A motor coil on its plastic bobbin needs insulation on each open side, towards the next coil and the iron. Measure x from the motor's axis along the tooth, y from the tooth's middle.

The bobbin's cheeks end at x = 20.5 and 32.1 mm; iron follows at 20.2 and 32.4 mm, leaving 0.3 mm at each end. The inner cheek is 1 mm thick and reaches y = 5.1 mm at its face. The tooth's flank is at y = 3 mm, and the core is 56 mm long. The plane halfway to the next coil is at 15° to the tooth, and the cheeks stay 0.35 mm short of it.

We want at least 2.5 mm of creepage from wire to iron. The supply is 200 V and the winding reaches about 120 °C. Epoxy is poured round everything afterwards. There are 24 in a motor, 720,000 a year.

The gaps leave room for film only, so this is 0.2 mm PET. It is cut flat and creased on a steel-rule die, laid on the coil and folded there; the epoxy then fixes it.

The middle lies over the coil's open side, parallel to the slot's middle plane. Both edges fold behind the cheeks into the 0.3 mm gaps, which leaves 0.05 mm on each face of the film. The flaps end at y = 3.3 mm, just clear of the tooth.

These flaps make the creepage. From the wire, the shortest path crosses the 1 mm inner cheek and follows the flap for 5.1 - 3.3 = 1.8 mm, or 2.8 mm in all. A flat strip without flaps would leave little more than the cheek's thickness.

At 60 mm, the film stands 2 mm past the core at each end. As each coil has its own, two films lie between neighbours.

The model, in build123d:

```python
"""Slot liner. Film over a coil's open side, folded behind both cheeks: 2.8 mm or more of creepage to the iron, and two films between neighbouring coils."""

from math import cos, radians, tan
from build123d import *

SLOTS = 12
CORE_L = 56
TOOTH_W = 6
SHOE_X = 20.2
YOKE_X = 32.4
HALF_SLOT = tan(radians(180 / SLOTS))
BOBBIN_PLAY = 0.3
FILM_GAP = 0.33
FILM_T, FILM_PLAY, FILM_L, FLAP_Y = 0.2, 0.05, CORE_L + 4, TOOTH_W / 2 + 0.3
BOBBIN_X0, BOBBIN_X1 = SHOE_X + BOBBIN_PLAY, YOKE_X - BOBBIN_PLAY


def outline(points, plane=Plane.XY):
    """A closed sketch through corners (u, v), or (u, v, radius) where they are rounded."""
    if sum(a[0] * b[1] - a[1] * b[0] for a, b in zip(points, points[1:] + points[:1])) < 0:
        points = points[::-1]
    with BuildSketch(plane) as sketch:
        Polygon(*[p[:2] for p in points], align=None)
        for u, v, radius in (p for p in points if len(p) == 3):
            fillet(sketch.vertices().sort_by_distance((u, v, 0))[0], radius)
    return sketch.sketch


def film_corners(grow):
    """Corners of a slot liner's two folds, on its inside, or on its outside when grown by its thickness."""
    gap, reach = FILM_GAP - grow / cos(radians(180 / SLOTS)), FILM_PLAY + grow
    return [(x, x * HALF_SLOT - gap, FILM_T + grow) for x in (BOBBIN_X0 - reach, BOBBIN_X1 + reach)]


def film_outline(grow):
    corners = film_corners(grow)
    return outline(corners + [(x, -y, r) for x, y, r in corners[::-1]])


with BuildPart() as part:
    with BuildSketch():
        add(film_outline(FILM_T))
        add(film_outline(0), mode=Mode.SUBTRACT)
        split(bisect_by=Plane.ZX.offset(FLAP_Y), keep=Keep.TOP)
    extrude(amount=FILM_L / 2, both=True)

result = part.part
```
